Design the upright shaft of a turbomolecular pump. It carries the motor's rotor and the bladed rotor, and lifts oil to the upper bearing. Heights z are measured upward from the underside of the pump's base.

- Speed 36,000 rpm, motor torque 0.2 N m.
- Bearings: 15 mm bore at z 9 to 18, 20 mm bore at z 124 to 136.
- An oil cone with an M12 x 1 thread clamps the lower bearing from below. Oil enters through its 2.5 mm tip, 39 mm below the datum.
- The motor's rotor, 20 mm bore, is pressed on from below to z 48 to 102.
- The bladed rotor's hub has a 1:10 taper, 18.5 mm across at z 145 and 36 mm long. An M8 screw from above, its tip at z 167, draws it down with 20 kN. It must go back on in balance.
- Oil leaves at z 138. None may reach the vacuum above a cap whose 19.1 mm bore spans z 141 to 144.
- 30 a year.

Everything on this shaft has to run true at 36,000 rpm. I turn it from 42CrMo4, which bears the press fits and the 20 kN in the M8 thread. The three seats and the taper are then ground in one holding, so they share one axis. Small undercuts give the wheel's corner room.

Diameters step up from below: 15, 19, then 20.04 mm, so the motor's rotor passes the bearing seat before it grips. A 25 mm collar stops it, and carries the upper bearing on its other side.

The taper centres the hub the same way each time, but leaves its angle free, and the balance holds at one angle only. So the shaft's top face has a spot 1.5 mm across, 5.5 mm off the axis, sunk before balancing. The hub's designer is asked for a like spot in the hub's top face, 9 mm off the axis and so clear of the screw's head. The hub always goes on with both spots on the same side: a lamp down its hole shows the shaft's spot before the screw goes in. The screw engages 14 mm of thread, 1.75 diameters.

Oil climbs the wall of a 5 mm bore. Spin gives it 3,770² x (0.0025² - 0.00125²) / (2 x 9.81) = 3.4 m of head for a lift of 0.18 m. It leaves by two 1.5 mm jets. Just above them the shaft steps down to 18.5 mm, and that edge throws off creeping oil. Between the oil bore and the screw's hole, 18 mm of steel stays solid.

CAD program (OpenSCAD, mm):

```openscad
// Turbo shaft. All the oil rises in its bore to two jets above the upper bearing, and runs down through both bearings. The step over the jets throws off what creeps up.

$fn = 96;
eps = 0.01;

STACK_Z = 160;
DRUM_WEB = [STACK_Z - 11, STACK_Z - 3];
// the rotor's seat on the shaft
TAPER = 1 / 10;
TAPER_D = 18.5;
TAPER_Z = [DRUM_WEB[0] - 4, DRUM_WEB[0] + 32];
ROTOR_THREAD = 19;
MARK = [1.5, 1, 5.5];  // spot that shows the hub's angle: across, deep, off the axis
MOTOR_Z = [50, 100];
// spindle bearings 7004 and 7002
UPPER_BEARING = [20, 42, 12];
UPPER_Z = 124;
LOWER_BEARING = [15, 32, 9];
LOWER_Z = 9;
PRESS = 0.02;
OIL_BORE = 5;
OIL_JET = 1.5;
OIL_JET_Z = UPPER_Z + UPPER_BEARING[2] + 2;
COLLAR_Z = MOTOR_Z[1] + 2;
SHAFT_Z = [LOWER_Z - 12, TAPER_Z[1]];
OIL_BORE_TOP = OIL_JET_Z + 2;
UNDERCUT = 2;
SHAFT_SEATS = [  // ground: across, from, to
    [LOWER_BEARING[0], LOWER_Z + 0.5, LOWER_Z + LOWER_BEARING[2]],
    [UPPER_BEARING[0] + 2 * PRESS, MOTOR_Z[0] - 2, COLLAR_Z],
    [UPPER_BEARING[0], UPPER_Z, UPPER_Z + UPPER_BEARING[2] - 0.5]
];
PITCH = 1.25;  // M8
FINE = 1;  // the pitch of the oil cone's thread
DRILL_POINT = 140;

low = SHAFT_SEATS[0][0] / 2;
foot = SHAFT_SEATS[0][1];
shoulder = SHAFT_SEATS[0][2];
motor = SHAFT_SEATS[1][0] / 2;
rotor = SHAFT_SEATS[1][1];
up = SHAFT_SEATS[2][0] / 2;
seat = SHAFT_SEATS[2][2];

module ring(outside, inside, z0, z1) {
    rotate_extrude()
        translate([inside / 2, z0])
            square([(outside - inside) / 2, z1 - z0]);
}

function point_length(d, point = DRILL_POINT) = d / 2 / tan(point / 2);

function tap_drill(size, pitch) = round((size - pitch) * 10) / 10;

// Blind thread along z, drilled two pitches deeper.
module tap(size, depth, pitch) {
    d = tap_drill(size, pitch);
    deep = depth + 2 * pitch;
    translate([0, 0, -eps])
        cylinder(d = size, h = depth + eps);
    rotate_extrude()
        polygon([[0, 0], [d / 2, 0], [d / 2, deep], [0, deep + point_length(d)]]);
}

function relief_width(pitch) = ceil(1.5 * pitch);

// The profile of a threaded lower end, from the chamfer at its tip to the relief at its shoulder.
function stud(size, shoulder, tip, pitch) =
    let (deep = 0.8 * pitch, start = shoulder - relief_width(pitch))
    [
        [size / 2 - deep, tip],
        [size / 2, tip + deep],
        [size / 2, start],
        [size / 2 - deep, start],
        [size / 2 - deep, shoulder]
    ];

function taper_r(z) = (TAPER_D - TAPER * (z - TAPER_Z[0])) / 2;

module shaft() {
    difference() {
        rotate_extrude()
            polygon(concat(
                [[0, SHAFT_Z[0]]],
                stud(12, foot, SHAFT_Z[0], FINE),
                [
                    [low - 0.3, foot],
                    [low, foot + 0.6],
                    [low, shoulder],
                    [9.5, shoulder],
                    [9.5, rotor - 2],
                    [motor, rotor],
                    [motor, COLLAR_Z],
                    [12.5, COLLAR_Z],
                    [12.5, UPPER_Z],
                    [up, UPPER_Z],
                    [up, seat],
                    [up - 0.2, seat + 1],
                    [up - 0.2, OIL_BORE_TOP],
                    [TAPER_D / 2, OIL_BORE_TOP]
                ],
                [for (z = TAPER_Z) [taper_r(z), z]],
                [[0, SHAFT_Z[1]]]
            ));

        // for the grinding wheel's corner
        for (p = [[low, shoulder - UNDERCUT], [motor, COLLAR_Z - UNDERCUT], [up, UPPER_Z]])
            ring(2 * p[0] + 1, 2 * p[0] - 0.6, p[1], p[1] + UNDERCUT);

        // oil bore
        translate([0, 0, SHAFT_Z[0] - eps])
            cylinder(d = OIL_BORE, h = OIL_BORE_TOP - SHAFT_Z[0] + eps);

        // oil jets
        translate([-up, 0, OIL_JET_Z])
            rotate([0, 90, 0])
                cylinder(d = OIL_JET, h = 2 * up);

        // rotor's thread
        translate([0, 0, SHAFT_Z[1]])
            rotate([180, 0, 0])
                tap(8, ROTOR_THREAD, PITCH);

        // mark for the hub's angle
        translate([MARK[2], 0, SHAFT_Z[1] - MARK[1]])
            cylinder(d = MARK[0], h = MARK[1] + eps);
    }
}

shaft();
```
